- Joins a drone's arm tube to its fold hinge, and stops the arm when open and when folded.
- Datum: pivot, a 4 mm pin lying level. x runs outward along the arm.
- Tube: 19.8 mm outside, 16 mm bore, axis 8.5 mm above the pivot, inner end at x = 4. It has a 2.55 mm key hole underneath at x = 7.5, for a 2.5 mm dowel pressed into this part.
- Hinge cheeks are 22.7 mm apart. A 9 x 0.8 mm plastic washer goes on each side.
- An upright wall 7.5 mm behind the pivot takes both stops: arm 5 degrees above level, and plumb down. It reaches from 5 mm below the pivot to 23 mm above.
- A latch bolt slides level at pivot height. Its 4.2 mm nose, tapered 5 degrees, passes the wall by 3 mm.
- Three motor leads pass in a rubber grip that needs an 11 mm bore, 5 mm long, ending at the tube, 1.5 mm above the tube's axis.
- Thrust: 27 N upward at x = 204.
- 2,000 a year.

Thrust makes 27 x 0.204 = 5.5 N m, which turns the heel against the wall. The rear flat therefore leans 5 degrees and begins 8.6 mm above the pivot. At a mean lever of about 12 mm it presses with some 460 N. A second flat underneath meets the wall when the arm hangs. It begins 3 mm below the pivot and the wall ends at 5 mm, so only 2 mm of it bears, over the full 22 mm width. A 20 N push at the motor makes 4.1 N m, or some 1,000 N at a 4 mm lever: 23 MPa, which 6061 bears easily. The arc between them is cut back 0.1 mm, so only the flats touch.

Two 4.5 mm holes take the latch. The flight hole lies 0.8 mm above the pivot, so the nose's taper wedges the heel onto its stop.

The tube sits 40 mm deep in a 19.84 mm bore. A sleeve 22 mm across grows to a 23.5 mm ring at the mouth, where a 1 mm slit and one M2.5 screw pinch it. A channel through the rear flat lets the leads bend upward as the arm folds. The washers sink 0.5 mm into the sides.

I mill it from 6061 and slit it last, while the body is still stiff.

CAD program (build123d, mm):

```python
"""Arm socket, drawn with the arm level. The origin lies on the tube's axis, 8.5 mm above the pivot; x runs outward and z up."""

import math
from build123d import *

def sin(degrees):
    return math.sin(math.radians(degrees))


def cos(degrees):
    return math.cos(math.radians(degrees))


def turned(point, degrees):
    return (point[0] * cos(degrees) - point[1] * sin(degrees), point[0] * sin(degrees) + point[1] * cos(degrees))


DIHEDRAL = 5
PIVOT_DROP = 8.5
M25_CLEAR = 2.9
LEAD_IN, MILL_R = 0.3, 3.2
TUBE_PLAY = 0.04
TUBE_GRIND = 0.2  # the arm tube is centreless ground this much under its drawn diameter
KEY_D = 2.5
PIN_D = 4
PIN_PLAY = 0.03
PIN_PRESS = 0.02
HEEL_R, ROOT_END, KEY_X = 7.5, 10, 7.5
HEEL_PLAY, HEEL_RAMPS = 0.1, (8, 3)  # the heel's arc runs clear of the hinge's wall, and rises over these lengths to its two stops
SOCKET_D, SOCKET_END, TUBE_START = 22, 44, 4
RING_D, RING_START = 23.5, 32
LUG_W, LUG_DROP, PINCH_DROP, SLIT_W, SLIT_START, SLIT_INNER, SAW_D = 10, 18, 14.5, 1, 26, 9, 32
PINCH_X = (RING_START + SOCKET_END) / 2
GRIP_BORE, WIRE_Z, RELIEF_X, RELIEF_W = 11, 1.5, -1, 11.4  # the socket's cable way, and the channel in the stop face that opens it upward
SIDE_WASHER_D = 9
WASHER_SINK = 0.5
WASHER_PLAY = 0.1
NOSE_D = 4.2
LATCH_HOLE, LATCH_DEPTH, STOW_DEPTH = 4.5, 4.5, 3.3
LATCH_RISE = HEEL_R * sin(DIHEDRAL) + (LATCH_HOLE - NOSE_D * cos(DIHEDRAL)) / 2  # of the flight hole's axis over the pivot
TUBE_STOCK = 20
TUBE_D = TUBE_STOCK - TUBE_GRIND
UP = (Align.CENTER, Align.CENTER, Align.MIN)


def spun(profile):
    """A body of revolution about z, from its (radius, z) outline."""
    with BuildPart() as body:
        with BuildSketch(Plane.XZ):
            Polygon(*profile, align=None)
        revolve(axis=Axis.Z)
    return body.part


def drilled(d, depth):
    """A blind hole from z = 0 downward, with the drill's point."""
    return spun([(0, 0), (d / 2, 0), (d / 2, -depth), (0, -depth - 0.3 * d)])


def root_section():
    """The socket's root, seen along the arm."""
    with BuildSketch() as section:
        Circle(SOCKET_D / 2)
        Rectangle(SOCKET_D, PIVOT_DROP + HEEL_R, align=(Align.CENTER, Align.MAX))
    return section.sketch


def collar_section(radius, width, reach):
    """A round with a lug toward +y for the pinch screw."""
    with BuildSketch() as section:
        Circle(radius)
        Rectangle(width, reach, align=(Align.CENTER, Align.MIN))
        fillet(section.vertices().filter_by_position(Axis.Y, 1, radius), MILL_R)
    return section.sketch


def ring_section():
    return collar_section(RING_D / 2, LUG_W, LUG_DROP).rotate(Axis.Z, 180)


def heel_profile():
    """The socket from the side. Its rear flat is the stop in flight, its lower flat the stop when folded; the arc between them is relieved."""
    def at(angle, along=0):
        x, z = turned((HEEL_R if along else HEEL_R - HEEL_PLAY, along), angle)
        return (x, z - PIVOT_DROP)

    rear, far, (flying, folded) = 180 - DIHEDRAL, SOCKET_END + 5, HEEL_RAMPS
    with BuildSketch() as side:
        with BuildLine():
            ThreePointArc(at(rear), at(225), at(270))
            Polyline(at(270), at(270, folded), at(270, far), (far, at(rear, -25)[1]), at(rear, -25), at(rear, -flying), at(rear))
        make_face()
    return side.sketch


def slit_profile(start, end, outer, inner, saw):
    """What a slitting saw leaves that reaches from outer to inner, at full depth from start to end."""
    away = math.copysign(saw / 2, outer - inner)
    with BuildSketch() as slit:
        with Locations(((start + end) / 2, inner + away)):
            SlotCenterToCenter(abs(end - start), saw)
    return slit.sketch


def socket_slit():
    return slit_profile(SLIT_START, SOCKET_END + 1, -LUG_DROP, -SLIT_INNER, SAW_D)


def washer_seat():
    """A side washer's recess from z = 0 downward, and the lead-in of the pivot's bore."""
    rim, bore = (SIDE_WASHER_D + WASHER_PLAY) / 2, (PIN_D + PIN_PLAY) / 2
    return spun([(0, 0), (rim, 0), (rim, -WASHER_SINK), (bore + LEAD_IN, -WASHER_SINK), (0, -WASHER_SINK - bore - LEAD_IN)])


seat, underside = (TUBE_D + TUBE_PLAY) / 2, -PIVOT_DROP - HEEL_R
with BuildPart() as socket:
    extrude(Plane.YZ.offset(ROOT_END) * root_section(), amount=20, dir=(-1, 0, 0))
    extrude(Plane.XZ * heel_profile(), amount=SOCKET_D, both=True, mode=Mode.INTERSECT)
    with BuildSketch(Plane.YZ.offset(ROOT_END)):
        Circle(SOCKET_D / 2)
    extrude(amount=RING_START - ROOT_END)
    extrude(Plane.YZ.offset(RING_START) * ring_section(), amount=SOCKET_END - RING_START, dir=(1, 0, 0))
    add(spun([(0, TUBE_START), (seat, TUBE_START), (seat, SOCKET_END - LEAD_IN), (seat + LEAD_IN, SOCKET_END), (0, SOCKET_END)]), rotation=(0, 90, 0), mode=Mode.SUBTRACT)
    with Locations((RELIEF_X, 0, WIRE_Z)):
        Cylinder(GRIP_BORE / 2, TUBE_START - RELIEF_X, rotation=(0, 90, 0), align=UP, mode=Mode.SUBTRACT)
    with BuildSketch(Plane.YZ.offset(RELIEF_X)):
        SlotCenterPoint((0, WIRE_Z + SOCKET_D), (0, WIRE_Z), RELIEF_W)
    extrude(amount=-HEEL_R, mode=Mode.SUBTRACT)
    extrude(Plane.XZ * socket_slit(), amount=SLIT_W / 2, both=True, mode=Mode.SUBTRACT)
    with Locations((0, 0, -PIVOT_DROP)):
        Cylinder((PIN_D + PIN_PLAY) / 2, SOCKET_D, rotation=(90, 0, 0), mode=Mode.SUBTRACT)
        with Locations(*[Rot(angle, 0, 0) * Pos(0, 0, SOCKET_D / 2) for angle in (90, -90)]):
            add(washer_seat(), mode=Mode.SUBTRACT)
    with Locations((PINCH_X, 0, -PINCH_DROP)):
        Cylinder(2.5 / 2, LUG_W, rotation=(90, 0, 0), mode=Mode.SUBTRACT)
        Cylinder(M25_CLEAR / 2, LUG_W, rotation=(-90, 0, 0), align=UP, mode=Mode.SUBTRACT)
    with Locations((LATCH_DEPTH - HEEL_R, 0, LATCH_RISE - PIVOT_DROP)):
        Cylinder(LATCH_HOLE / 2, HEEL_R, rotation=(0, -90, 0), align=UP, mode=Mode.SUBTRACT)
    with Locations(Pos(0, 0, underside) * Rot(180, 0, 0)):
        add(drilled(LATCH_HOLE, STOW_DEPTH), mode=Mode.SUBTRACT)
    with Locations((KEY_X, 0, underside)):
        Cylinder((KEY_D - PIN_PRESS) / 2, -underside, align=UP, mode=Mode.SUBTRACT)

result = socket.part
```
